The arc of a 15 kV expulsion fuse burns inside this part, which also acts as the lever a worker pulls on. Datum is the lower pivot's level, z along the part towards its closed end.

A fibre liner, 15.9 mm outside, is bonded in from z = −28 to 230. A metal ferrule of 29.1 mm bore is bonded on from z = −15.5 to 17. Another has the same bore from z = 207 to 214.5 and an M28 × 1.5 internal thread from there to 227.6. Pins of 4 mm diameter lock them: two opposite each other at z = 0, and one at z = 211, 90° round from those. They reach to 11 mm from the axis. No gas may leak through the sides.

A stick can push or pull sideways with 200 N at z = 221.5; treat the lower ferrule as fixed. The part must insulate when wet, outdoors, for years. Quantity: 20,000 a year.

Pressure, bending and insulation together point to filament-wound glass-epoxy. Wound tube is sawn to length, turned at both ends, drilled and painted against sun and moisture.

With 29 mm outside and 16 mm bore the wall is 6.5 mm. At the top of the lower ferrule the stick's load makes 200 × 204 = 41 Nm. On 2,170 mm³ that is 19 MPa, so bending leaves plenty in hand. The arc's pressure has to be proved by test.

The upper end carries a 10 mm long M28 × 1.5 thread, with a 26 mm relief below it so that the tool can run out and the ferrule can seat. The wall there is still 5 mm. The lower end is turned to a 19 mm spout around the liner.

The three pin holes are blind. Even at the drill's point 1.6 mm of wall remains outside the bore, so the pins lock the ferrules without opening a path for gas.

The model, in CadQuery:

```python
"""Tube."""

import cadquery as cq

TUBE_D, SPOUT_D = 29, 19
LINER_D = 16
TUBE_FOOT, SPOUT_FOOT, TUBE_TOP = -18.5, -28, 230
TUBE_THREAD, TUBE_NECK, NECK_D, THREAD_FROM, THREAD_TO = 28, 214, 26, 216.5, 226.5  # into the upper ferrule
UPPER_PIN_Z = 211
PIN_HOLE_D, PIN_HOLE_DEPTH = 4, 3.7  # blind, so that the wall stays tight

r, neck, crest = TUBE_D / 2, NECK_D / 2, TUBE_THREAD / 2

tube = (
    cq.Workplane("XZ")
    .polyline([
        (LINER_D / 2, SPOUT_FOOT),
        (SPOUT_D / 2, SPOUT_FOOT),
        (SPOUT_D / 2, TUBE_FOOT),
        (r, TUBE_FOOT),
        (r, TUBE_NECK),
        (neck, TUBE_NECK),
        (neck, THREAD_FROM),
        (crest, THREAD_FROM),
        (crest, THREAD_TO),
        (neck, THREAD_TO + crest - neck),
        (neck, TUBE_TOP),
        (LINER_D / 2, TUBE_TOP),
    ])
    .close()
    .revolve(360, (0, 0, 0), (0, 1, 0))
)

# A pin hole with its drill point, running down from the tube's surface
pin_hole = (
    cq.Workplane("XZ")
    .polyline([
        (0, r),
        (PIN_HOLE_D / 2, r),
        (PIN_HOLE_D / 2, r - PIN_HOLE_DEPTH),
        (0, r - PIN_HOLE_DEPTH - 0.3 * PIN_HOLE_D),
    ])
    .close()
    .revolve(360, (0, 0, 0), (0, 1, 0))
)

front_hole = pin_hole.rotate((0, 0, 0), (1, 0, 0), 90)
back_hole = pin_hole.rotate((0, 0, 0), (1, 0, 0), -90)
upper_hole = pin_hole.rotate((0, 0, 0), (0, 1, 0), -90).translate((0, 0, UPPER_PIN_Z))

result = tube.cut(front_hole).cut(back_hole).cut(upper_hole)
```
